Small round sensors look out through the shell of a hospital robot. This part holds one of them and gives it a neat surround.

Datum: where the sensor's axis meets the shell's outside.
- The shell is ABS, 4 mm thick, a vertical cylinder of 257 mm radius, with a Ø24 hole.
- It is plain for 27 mm above the axis; a slanted face begins there.
- The sensor has a Ø20 nose, 9.3 mm long, on a Ø24 body. It is inserted from inside and must end just below the surround's surface, where nothing can catch it.
- No screws may show, and wiping cloths mustn't snag.
- Wiped daily with disinfectant.
- 1,800 a year.

ABS can be solvent bonded to an ABS shell, so no fastener shows. At 1,800 a year a small mould pays, and it gives the curved back that sheet or turned parts wouldn't have.

The surround is an oval, 53 × 26 and 1.5 mm thick, bent to the shell's radius with 0.1 mm for the bond. Above and below it laps the hole by only 1 mm; the two side wings hold it, with nearly 400 mm² of bonding face each. It ends 13 mm above the axis, well short of the slanted face. With the bond it stands 1.6 mm off the shell, and a wiping cloth would snag on a square step of that height, so the front's outer edge is rounded by 1 mm. Under the round 0.6 to 0.7 mm stays upright, bond included.

A sleeve runs 8.3 mm inward. Its outside fits the 24 mm hole and centres the part, and its bore takes the 20 mm nose. The sensor's body stops against the sleeve's end, which leaves the nose 0.5 mm below the surround's surface on the upright centre line. At the nose's two sides the curved surface has fallen by 10² / (2 × 258.6) = 0.19 mm, so there the nose lies 0.3 mm down. With a sleeve of 8 mm it would be flush at its sides, and a small moulding error would make it stand out. The bore is 0.1 to 0.3 mm wider than the nose and doesn't grip it, so the sensor is glued to the sleeve. Bore and outside both have a little draft, and the parting line follows the curved back, where it is hidden.

CAD program (build123d, mm):

```python
"""Sonar bezel. The origin is on the sensor's axis at the surround's back, 0.1 mm outside the shell; z points outward and y up."""

from build123d import *

GLUE = 0.1
DRUM_R = 257
SONAR_HOLE = 24
BEZEL, BEZEL_T, SONAR_D = (53, 26), 1.5, 20
BEZEL_ROUND = 1  # lets a wiping cloth slide over the outer edge
SLEEVE_L = 8.3  # keeps the nose below the curved front at its sides too


def outline(points, plane=Plane.XZ):
    """A closed section; a third number rounds that corner."""
    with BuildSketch(plane) as section:
        Polygon(*[p[:2] for p in points], align=None)
        for u, v, *r in points:
            if r:
                fillet(section.vertices().sort_by_distance((u, v, 0))[0], r[0])
    return section.sketch


def turned(points):
    with BuildPart() as body:
        revolve(outline(points), Axis.Z)
    return body.part


TRIM_R = DRUM_R + GLUE


def barrel(r):
    """The solid inside a round wall of radius r, as seen from a place on that wall at the origin."""
    with BuildPart() as body:
        with Locations((0, 0, -r)):
            Cylinder(r, 400, rotation=(90, 0, 0))
    return body.part


with BuildPart() as bezel:
    with BuildSketch(Plane.XY.offset(-3)):
        SlotOverall(*BEZEL)
    extrude(amount=6)
    add(barrel(TRIM_R + BEZEL_T).translate((0, 0, BEZEL_T)), mode=Mode.INTERSECT)
    add(barrel(TRIM_R), mode=Mode.SUBTRACT)
    fillet(bezel.faces().sort_by(Axis.Z)[-1].edges(), BEZEL_ROUND)
    add(turned([(0, 0.5), (SONAR_HOLE / 2 - 0.05, 0.5), (SONAR_HOLE / 2 - 0.15, -SLEEVE_L), (0, -SLEEVE_L)]))
    add(turned([(0, 3), (SONAR_D / 2 + 0.02, 3), (SONAR_D / 2 + 0.14, -SLEEVE_L), (0, -SLEEVE_L)]), mode=Mode.SUBTRACT)

result = bezel.part
```
